A gantry's motor stands beside the belt's end block and drives the pulley through a coupling that allows only 0.1 mm of offset. This part carries the motor's mounting plate from the block.

Origin: on the block's end face; x from the belt's middle plane toward the motor, y along the height from the pulley axis, z out of the face.

- Block, 74 x 37 mm: flanged M5 brass inserts at (±30.5, ±11), and reamed 4.02 mm holes at (±20, 0). The block is plastic and must not be squeezed.
- Coupling: 32 mm diameter, x from 50 to 85 mm, its axis 27.5 mm behind the face.
- Motor plate: its face at x = 86 mm, 12 mm thick, with M5 screws at y = ±11, z = 8 and 3 mm dowels at y = -15, z = 3 and y = 15, z = 13.
- Motor: 1.14 kg, 96 mm long beyond the plate, reaction torque 2 Nm.
- 1,000 a year.

Alignment matters here, not strength. The motor's weight acts about 146 mm from the belt plane, which makes only 1.3 Nm at the nearest screws. A plain bar of 6061-T6 is ample, and milling puts the dowel holes where they belong.

The bar is 123 x 37 x 16 mm. It covers the block's whole end face, from x = -37, and runs on to the motor plate at x = 86. It lies flat on the face, so the coupling turns behind it with 11.5 mm to spare.

Four counterbored holes take M5 screws into the inserts. The bar bears on the inserts' flanges, so the screws clamp metal only. Two 4 mm dowels, pressed into 3.98 mm holes, set its place on the block.

The end toward the motor has two M5 threads 15 mm deep and two holes for 3 mm dowels. The dowels sit in opposite corners, outside the screws, which puts them 31.6 mm apart. Both broad faces are milled first; then the bar is stood up for this end.

The model, in CadQuery:

```python
"""Motor spacer. Lies on the drive block's end face at z = 0; x runs from the belt's middle plane toward the motor."""

import math
import cadquery as cq

EDGE = 0.5  # edge break and lead-in
PITCH = {3: 0.5, 4: 0.7, 5: 0.8, 6: 1}
CLEAR = {3: 3.4, 4: 4.5, 5: 5.5, 6: 6.6}
DOWEL_D = 4
DOWEL_DEPTH = 6
DOWEL_PRESS = 0.02
LEAD_IN = 0.3  # at the mouth of a small reamed hole
TRACK_Y = 20
BLOCK_W = 74
BLOCK_H = 37
BRACKET_Y, BRACKET_Z = 30.5, 11  # the motor bracket's screws
COUPLING_L = 35
COUPLING_AT = 50
SPACER_T, SPACER_THREAD, BRACKET_BORE = 16, 15, (10, 5.5)
MOTOR_PLATE_AT = COUPLING_AT + COUPLING_L + 1
PLATE_DOWEL_D, PLATE_DOWEL_Y, PLATE_DOWEL_Z = 3, 15, 5  # in opposite corners of the spacer's end, outside the screws
SPACER_DOWELS = [(side * PLATE_DOWEL_Y, SPACER_T / 2 + side * PLATE_DOWEL_Z) for side in (-1, 1)]


def corners(x, y):
    return [(-x, -y), (-x, y), (x, -y), (x, y)]


def blind_hole(d, depth, lead_in=0):
    """A drilled hole below z = 0 that ends in the drill's point."""
    point = d / 2 / math.tan(math.radians(70))
    mouth = [(d / 2, -lead_in), (d / 2 + lead_in, 0)] if lead_in else [(d / 2, 0)]
    profile = [(0, 0), (0, -depth - point), (d / 2, -depth), *mouth]
    return cq.Workplane("XZ").polyline(profile).close().revolve(360, (0, 0, 0), (0, 1, 0)).val()


def at_points(plane, points, hole):
    """Copies of a hole at points of a plane."""
    return cq.Workplane(plane).pushPoints(points).eachpoint(lambda loc: hole.moved(loc), True)


dowel_hole, small_dowel_hole = (blind_hole(d - DOWEL_PRESS, DOWEL_DEPTH + 2, LEAD_IN) for d in (DOWEL_D, PLATE_DOWEL_D))
pilot_hole = blind_hole(5 - PITCH[5], SPACER_THREAD + 3)

bottom = cq.Plane(origin=(0, 0, 0), xDir=(1, 0, 0), normal=(0, 0, -1))
motor_end = cq.Plane(origin=(MOTOR_PLATE_AT, 0, 0), xDir=(0, 1, 0), normal=(1, 0, 0))
bracket_screws = [(y, SPACER_T / 2) for y in (-BRACKET_Z, BRACKET_Z)]

part = (
    cq.Workplane("XY")
    .box(BLOCK_W / 2 + MOTOR_PLATE_AT, BLOCK_H, SPACER_T, centered=(False, True, False))
    .translate((-BLOCK_W / 2, 0, 0))
    .faces("<Z or >Z")
    .edges()
    .chamfer(EDGE)
)
part = (
    part.copyWorkplane(cq.Workplane("XY", origin=(0, 0, SPACER_T)))
    .pushPoints(corners(BRACKET_Y, BRACKET_Z))
    .cboreHole(CLEAR[5], *BRACKET_BORE)
)
part = part.cut(at_points(bottom, [(-TRACK_Y, 0), (TRACK_Y, 0)], dowel_hole))
part = part.copyWorkplane(cq.Workplane(motor_end)).pushPoints(bracket_screws).hole(5, SPACER_THREAD)
part = part.cut(at_points(motor_end, bracket_screws, pilot_hole))
part = part.cut(at_points(motor_end, SPACER_DOWELS, small_dowel_hole))

result = part
```
